Please design the lower lid of a micro servo. Datum: middle of the underside, z up, lead toward -x.

The lid meets the case at z 5.3, 23.2 x 12 mm outside. The case has a rebate along the inside of each long wall: 11.1 long, 0.45 wide, 0.7 deep. A circuit board, 21 x 9.6 mm with each corner cut off 2.3 mm along both sides, has its underside at z 2, solder points to z 1.5 between x 0 and 7.3, and backing from above at the lead's end. Over it stands a motor, 8 (along x) by 10 mm, centred at x 6.8, down to z 2.8.

Three 1.15 mm wires leave side by side under the board; a tug mustn't reach their joints at x 0.4. A 3.5 mm wide tongue on the case comes down over them to z 2. Four 1 mm screws at (±10.5, ±4.85) have 1.8 x 0.7 mm heads that bear at z 1.2 and mustn't stand proud. We make 200,000 a year.

A plain two-plate mould makes this lid in PA6, with the outer and inner walls drafted by half a degree. The walls are 0.9 mm and the floor 0.75 mm. At the motor's outer flat the wall thins to 0.7 mm, because the can reaches x 10.8.

The inside corners are filled and carry the screws through 1.1 mm holes. Outside, each corner is notched 1.2 mm deep, so the heads end 0.5 mm above the underside. Where the inside steps over those notches, it stays 0.3 mm below the board, so the lid closes on its rim and not on the board.

The wires lie in a 3.6 mm slot. Two beads, 0.4 mm high, leave 0.85 mm under the board and squeeze the wires by a quarter, about 9 mm from the joints. The floor's edge is chamfered where the lead bends over it. Two lips, 11 x 0.4 x 0.6 mm, drop into the rebates and line up the joint.

The part in CadQuery (millimetres):

```python
"""Bottom cover. Origin in the middle of the underside."""

from math import radians, tan
import cadquery as cq

CASE_L = 23.2
CASE_W = 12
LOWER_SEAM = 5.3
DECK = 15.5
WALL = 0.9
CORNER_R = 0.4
DRAFT = 0.5
SLOPE = tan(radians(DRAFT))
CORNER_FILL = (2.7, 2.1)  # the lower shells' inside corners carry the screws
LEAD_IN = 0.15
SCREW_X, SCREW_Y = 10.5, 4.85
CLEAR_D = 1.1
SCREWS = [(i * SCREW_X, j * SCREW_Y) for i in (-1, 1) for j in (-1, 1)]
DECK_T = 1.2
UNDER_DECK = DECK - DECK_T
LIP_L = 11
LIP_T = 0.4
LIP_H = 0.6
FLOOR_T = 0.75
NOTCH_X, NOTCH_Y, NOTCH_H, NOTCH_R = 9.2, 3.45, 1.2, 1.2
SLOT_W = 3.6
SLOT_X = -9.9
SLOT_CHAMFER = 0.4
BEADS_X, BEAD_R = (-9.45, -8.55), 0.4
STEP_PLAY = 0.3  # under the board: more than motor, board and shells can stray together
MOTOR_X = 6.8
MOTOR_AT = (MOTOR_X, 0)
MOTOR_D = 10
MOTOR_FLATS = 8
MOTOR_L = 11.5
BOARD_T = 0.8
BOARD_Z = UNDER_DECK - MOTOR_L - BOARD_T


def case_outline():
    return cq.Sketch().rect(CASE_L, CASE_W).vertices().fillet(CORNER_R)


def cut_corners(length, width, along, across):
    """The corners of a rectangle whose four corners are cut off."""
    x, y = length / 2, width / 2
    half = [(x, across - y), (x, y - across), (x - along, y), (along - x, y)]
    return half + [(-u, -v) for u, v in half]


def room_outline(inset=0):
    """The inside of the two lower shells."""
    corners = cut_corners(CASE_L - 2 * (WALL + inset), CASE_W - 2 * (WALL + inset), *CORNER_FILL)
    return cq.Sketch().face(cq.Wire.makePolygon(corners, close=True)).vertices().fillet(0.5)


def motor_outline(play=0):
    """The outer side of the motor, which reaches into the room's cut corners."""
    inner, outer = 1, MOTOR_FLATS / 2 + play
    return (
        cq.Sketch()
        .circle(MOTOR_D / 2 + play)
        .push([((inner + outer) / 2, 0)])
        .rect(outer - inner, 2 * MOTOR_D, mode="i")
        .reset()
        .vertices(">X")
        .fillet(0.4)
    )


def facing_down(z, at=(0, 0)):
    return cq.Workplane(cq.Plane(origin=(*at, z), xDir=(1, 0, 0), normal=(0, 0, -1)))


def corner_notches(height, wall=0):
    """The four notches for the screw heads, grown by a wall."""
    return (
        cq.Workplane("XY")
        .rarray(CASE_L + CASE_W, 2 * CASE_W, 2, 2)
        .rect(CASE_L + CASE_W - 2 * (NOTCH_X - wall), 2 * (CASE_W - NOTCH_Y + wall))
        .extrude(height)
        .edges("|Z")
        .fillet(NOTCH_R + wall)
    )


def bottom_cover_room():
    """The room for board and motor, with a step over each notch, and the lead's slot."""
    step = BOARD_Z - STEP_PLAY
    room = facing_down(LOWER_SEAM).placeSketch(room_outline()).extrude(LOWER_SEAM - step, taper=DRAFT)
    motor = (
        facing_down(LOWER_SEAM, MOTOR_AT)
        .placeSketch(motor_outline(0.1))
        .extrude(LOWER_SEAM - BOARD_Z - 0.4, taper=DRAFT)
    )
    beyond_slot = (
        cq.Workplane("XY")
        .box(CASE_L, CASE_W, LOWER_SEAM, centered=(False, True, False))
        .translate((SLOT_X + 0.7, 0, 0))
    )
    under_board = (
        facing_down(step)
        .placeSketch(room_outline(0.05))
        .extrude(step - FLOOR_T)
        .cut(corner_notches(LOWER_SEAM, BOARD_Z - NOTCH_H))
        .intersect(beyond_slot)
    )
    slot = (
        facing_down(LOWER_SEAM, (-CASE_L / 2, 0))
        .rect(CASE_L + 2 * SLOT_X + 2.4, SLOT_W)
        .extrude(LOWER_SEAM - FLOOR_T, taper=DRAFT)
    )
    floor_slot = (
        facing_down(FLOOR_T, (-CASE_L / 2, 0))
        .rect(CASE_L + 2 * SLOT_X, SLOT_W - 2 * (LOWER_SEAM - FLOOR_T) * SLOPE)
        .extrude(FLOOR_T, taper=DRAFT)
    )
    # Two beads grip the lead against the board, well short of its solder joints
    beads = (
        cq.Workplane("XZ")
        .pushPoints([(x, FLOOR_T) for x in BEADS_X])
        .circle(BEAD_R)
        .extrude(SLOT_W / 2, both=True)
    )
    return room.union(motor).union(under_board).union(slot).union(floor_slot).cut(beads)


cover = facing_down(LOWER_SEAM).placeSketch(case_outline()).extrude(LOWER_SEAM, taper=DRAFT)

# The cable end is bevelled, and each corner is notched for a screw head
bevel = (
    cq.Workplane("XZ")
    .polyline([(SLOT_X, 0), (-CASE_L / 2, NOTCH_H - 0.1), (-CASE_L / 2, 0)])
    .close()
    .extrude(CASE_W, both=True)
)
cover = cover.cut(bevel).cut(corner_notches(NOTCH_H))
cover = cover.faces("<Z").edges().fillet(0.2)
cover = cover.cut(bottom_cover_room())

# The floor's edge is chamfered where the lead bends over it
slot_chamfer = (
    cq.Workplane("XZ")
    .center(SLOT_X, 0)
    .polygon(4, 2 * SLOT_CHAMFER)
    .extrude(SLOT_W / 2 - LOWER_SEAM * SLOPE, both=True)
)
cover = cover.cut(slot_chamfer)

# Two lips find the middle case's rebates
lip_y = (CASE_W - 2 * WALL + LIP_T) / 2
lips = (
    cq.Workplane("XY", origin=(0, 0, LOWER_SEAM))
    .pushPoints([(0, -lip_y), (0, lip_y)])
    .rect(LIP_L, LIP_T)
    .extrude(LIP_H)
)
cover = cover.union(lips).faces(">Z").edges("<Y or >Y").chamfer(LEAD_IN)

screw_holes = cq.Workplane("XY").pushPoints(SCREWS).circle(CLEAR_D / 2).extrude(LOWER_SEAM)
result = cover.cut(screw_holes)
```
